- Closes a small vane-type oil pump in the end plate of a vacuum pump, and is the outermost layer of a bolted stack.
- Datum: shaft axis, x right, y up.
- Pump chamber: 14 mm across, centred at (0, 0.96), 5 mm deep. Its vanes have 0.03 mm play at each end and run against this part.
- Oil channels 3 mm wide lie open in the end plate and lead to a gallery at (19.5, 21), which ends here. Pressure up to 5 bar with cold oil.
- Suction at (0, -17), through a mesh disc of 15 mm that lies flush in the end plate and must not fall out.
- Four M5 x 100 bolts at (-26.5, -19.5), (16, -24), (28, 9), (-3, 36) pass through. The layers below add up to 86 mm; the threads beyond are 12 mm deep.
- In warm oil, whose level stands 10 to 37 mm above the shaft axis. 4,000 a year.

What matters here is one flat face: it seals the channels and is the running wall for the vanes. I laser-cut 4 mm mild steel and grind that face, which leaves 3.9 mm. Its top stands out of the oil, by 31.5 mm at the lowest level, but splashes and mist keep it oily, so it needs no coating.

Cold oil at 5 bar on the 14 mm chamber and on about 100 mm² of pressure channel pushes with at most 0.5 × (154 + 100) = 127 N, little for four M5 bolts. With 86 mm of layers below, this thickness leaves 10.1 mm of bolt in the thread, about two diameters, and keeps it off the bottom of the 12 mm hole.

The outline follows the bolts with 5.5 mm of metal around their centres, and covers every channel. Besides the 5.5 mm bolt holes there is only a 12 mm suction hole. It is smaller than the 15 mm mesh disc, so its edge holds the disc by 1.5 mm all round. The gallery simply ends against the plate.

The part in build123d (millimetres):

```python
"""Oil pump cover."""

import math
from collections import namedtuple
from build123d import *

Holes = namedtuple("Holes", "places d depth end pitch", defaults=("point", 0))  # end: point, flat, bore, ream, seat, tap or lead
DOWN = (Align.CENTER, Align.CENTER, Align.MAX)
POINT = math.tan(math.radians(31))  # depth of a 118 degree drill point for each mm of radius
LEAD, LEAD_SLOPE = 0.4, math.tan(math.radians(30))  # lead-in of a bore that takes a seal
COVER_T = 3.9
BOLTS, DOWELS = [(-26.5, -19.5), (16, -24), (28, 9), (-3, 36)], [(-13, -22.5), (28, -10.5)]
AIR_WAY = (0, -26.5)
GALLERY = (19.5, 21)  # pressure oil, to the second rotor's bearing and the safety valve
UNIT_CORNERS, UNIT_WALL = [BOLTS[0], AIR_WAY, BOLTS[1], DOWELS[1], BOLTS[2], GALLERY, BOLTS[3], (-17, 30), (BOLTS[0][0], 16)], 5.5
BOLT_HOLES = Holes(BOLTS, 5.5, None)
PICKUP = (0, -17)
PICKUP_D = 12


def steps(hole, through):
    """The diameters and depths that make up a hole, in the order in which they are cut."""
    depth = through + 2 + 2 * hole.pitch if hole.depth is None else hole.depth
    if hole.end == "tap":
        return [("point", hole.d - hole.pitch, depth + 3 * hole.pitch), ("tap", hole.d, depth)]
    if hole.end == "ream":
        return [("point", round(hole.d - (0.2 if hole.d <= 13 else 0.5), 1), depth + 1), ("ream", hole.d, depth)]
    if hole.end == "seat":
        return [("flat", hole.d - 0.2, depth + 1), ("ream", hole.d, depth)]
    if hole.end == "bore":
        return [("flat", hole.d - 0.5, depth), ("bore", hole.d, depth)]
    return [(hole.end, hole.d, depth)]


def sink(face, *holes, through=0):
    """Sinks holes into a face of the piece that is being built."""
    for hole in holes:
        for end, d, depth in steps(hole, through):
            with Locations(face), Locations(*hole.places):
                if end != "lead":
                    Cylinder(d / 2, depth, align=DOWN, mode=Mode.SUBTRACT)
                with Locations((0, 0, -depth)):
                    if end == "point":
                        Cone(0, d / 2, d / 2 * POINT, align=DOWN, mode=Mode.SUBTRACT)
                    if end == "lead":
                        Cone(d / 2 - LEAD, d / 2 + 3 * LEAD, 4 * LEAD / LEAD_SLOPE, mode=Mode.SUBTRACT)


def unit_outline():
    with BuildSketch() as outline:
        Polygon(*UNIT_CORNERS, align=None)
        offset(amount=UNIT_WALL)
    return outline.face()


thick = COVER_T
holes = [BOLT_HOLES, Holes([PICKUP], PICKUP_D, None)]

with BuildPart() as layer:
    extrude(unit_outline(), thick, dir=(0, 0, 1))
    sink(Plane.XY.offset(thick), *holes, through=thick)

result = layer.part
```
